A webbing belt holds the child's trunk in our standing wheelchair. At four places a padded metal backing sits on the inside of the belt, and on the outside we need a cover that grips the belt, so the pad can't creep along it. That makes 600 a year.

Datum is the middle of the backing's outer face. The smallest backing is 58 mm along the belt and 78 mm across it; all are 4 mm thick. Each has M4 threads, right through, at 9 mm to one side and 19 mm to the other along the belt, each 29 mm above and below the middle. The smallest backing's corners have a radius of 21 mm at the end with the 9 mm threads, and 7 mm at the other. The belt is 38 mm wide and 1.5 mm thick, and crosses the middle. At two of the places its end is folded back and sewn under it; a recess in the backing, 39 mm wide and 1.5 mm deep, takes this second layer. The belt itself carries the child's 300 N; your part only grips. Sleeves and fingers brush over it all day, and it should be coloured through.

Four a chair in one shape justify a mould, and ABS coloured through needs no paint to chip. The cover is 60 x 80 mm, 1 mm past the smallest backing all round, and 7 mm high with a 3 mm rounded edge so that sleeves slide over it.

It is a shell with 2.4 mm walls, which avoids sink marks. A channel 39 mm wide crosses the underside for the belt. It is only 1.3 mm deep, so the end walls and a 1.2 mm rib across the middle squeeze the 1.5 mm webbing by 0.2 mm. Where the belt is double, its 3 mm are squeezed into 2.8 mm. With its draft the rib is 1.4 mm at the root, just under 60% of the wall, which is the usual limit. A rib of 1.8 mm would be almost 2 mm there, over 80%, and would sink a line across the face.

Four bosses stand over the threads, clear of the belt. The screw heads sit on 2 mm of plastic, sunk below the face, so an M4 x 6 screw just fills the 4 mm backing. Two degrees of draft on the walls, and one on the bosses, the rib and the screw wells, let it leave the mould, and the gate is at the rim.

CAD program (build123d, mm):

```python
"""Trunk plate."""

import math
from build123d import *

CLEAR = {3: 3.4, 4: 4.5, 5: 5.5, 6: 6.6, 8: 9}
STRAP_T = 1.5
ROD_D = 6
HORN = (8, 16)
TRUNK = (60, 80)
TRUNK_T = 7
TRUNK_SEAT = 2
TRUNK_SCREWS = [(-9, -29), (-9, 29), (19, -29), (19, 29)]
SIDE_WIRE = (38, 10.3)
SIDE_WIRE_END = 0
BELT_W = 38


def tan(angle):
    return math.tan(math.radians(angle))


Z = Vector(0, 0, 1)
FROM_BASE = (Align.CENTER, Align.CENTER, Align.MIN)


def outline(points):
    """A closed outline through corners (a, b) or (a, b, radius)."""
    edges, ends = [], []
    for before, corner, after in zip(points[-1:] + points[:-1], points, points[1:] + points[:1]):
        p, radius = Vector(*corner[:2]), corner[2] if len(corner) > 2 else 0
        u, v = (Vector(*before[:2]) - p).normalized(), (Vector(*after[:2]) - p).normalized()
        half = math.acos(max(-1, min(1, u.dot(v)))) / 2
        reach = radius / math.tan(half)
        ends.append((p + u * reach, p + v * reach))
        edges.append([Edge.make_three_point_arc(p + u * reach, p + (u + v).normalized() * (radius / math.sin(half) - radius), p + v * reach)] if radius else [])
    for k, (a, b) in enumerate(zip(ends, ends[1:] + ends[:1])):
        if (a[1] - b[0]).length > 1e-5:
            edges[k].append(Edge.make_line(a[1], b[0]))
    face = Face(Wire([e for some in edges for e in some]))
    return face if face.normal_at().Z > 0 else -face


def posts(places, way, d, length, mode=Mode.ADD):
    with Locations([Plane(origin=p, z_dir=way).location for p in places]):
        Cylinder(d / 2, length, align=FROM_BASE, mode=mode)


def holes(places, way, d, depth):
    posts(places, way, d, depth, Mode.SUBTRACT)


def block(xs, ys, zs, mode=Mode.ADD):
    with Locations((sum(xs) / 2, sum(ys) / 2, sum(zs) / 2)):
        Box(abs(xs[1] - xs[0]), abs(ys[1] - ys[0]), abs(zs[1] - zs[0]), mode=mode)


def rounded(xs, ys, r):
    return outline([(xs[0], ys[0], r), (xs[1], ys[0], r), (xs[1], ys[1], r), (xs[0], ys[1], r)])


def centred(w, h, r):
    return rounded((-w / 2, w / 2), (-h / 2, h / 2), r)


def bosses(places, d, high, way=1):
    """Screw bosses with a degree of draft, from their tips at these places along z."""
    with Locations([Plane(origin=p, z_dir=way * Z).location for p in places]):
        Cone(d / 2, d / 2 + high * tan(1), high, align=FROM_BASE)


def cored(whole, room, places, d):
    """A cover: the whole solid less its room, in which the bosses stand."""
    with BuildPart() as standing:
        bosses([(a, b, 0) for a, b in places], d, 30)
    return whole - (room - standing.part)


def screw_seats(places, d, seat):
    holes([(a, b, 0) for a, b in places], Z, CLEAR[d], seat)
    with Locations([(a, b, seat) for a, b in places]):
        Cone(d + 0.1, d + 0.45, 20, align=FROM_BASE, mode=Mode.SUBTRACT)


def trunk_plan(grow):
    w, h = TRUNK[0] / 2 + grow, TRUNK[1] / 2 + grow
    return outline([(-w, -h, 22 + grow), (w, -h, 8 + grow), (w, h, 8 + grow), (-w, h, 22 + grow)])


hollow = True
eyes = False
hollow = hollow

half, horn = BELT_W / 2 + 0.5, SIDE_WIRE_END - ROD_D / 2 - HORN[0] / 2 + 0.12
with BuildPart() as p:
    extrude(trunk_plan(0), TRUNK_T, taper=2)
    fillet(p.faces().sort_by(Axis.Z)[-1].edges(), 3)
    for s in (-1, 1) * eyes:  # this cover has no eyes
        extrude(Pos(-21, s * SIDE_WIRE[0] / 2, TRUNK_T - 1) * centred(9, 11.6, 0), SIDE_WIRE[1] - TRUNK_T + 6.4, taper=2)
        fillet(p.edges().filter_by(Axis.X).group_by(Axis.Z)[-1].filter_by(lambda e: e.center().Y * s > 0), 4.5)
    if eyes:
        extrude(Pos(horn, 0, TRUNK_T - 1) * centred(*HORN, 2), SIDE_WIRE[1] - TRUNK_T + 4, taper=2)
    screw_seats(TRUNK_SCREWS, 4, TRUNK_SEAT)
    if hollow:
        block((-40, 40), (-half, half), (0, STRAP_T - 0.2), Mode.SUBTRACT)  # squeezes the strap
with BuildPart() as room:
    extrude(trunk_plan(-2.4), TRUNK_T - 2.4, taper=2)
    extrude(centred(1.2, 90, 0), 6, taper=-1, mode=Mode.SUBTRACT)  # the rib, too thin at its root to sink the face
    for s in (-1, 1) * eyes:
        extrude(Pos(-21, s * SIDE_WIRE[0] / 2) * centred(4.6, 7.6, 0), SIDE_WIRE[1] + 2.2, taper=2)
    if eyes:
        extrude(Pos(horn, 0) * centred(HORN[0] - 4, HORN[1] - 4, 0), SIDE_WIRE[1] + 0.8, taper=2)

result = cored(p.part, room.part, TRUNK_SCREWS, 11.6) if hollow else p.part
```
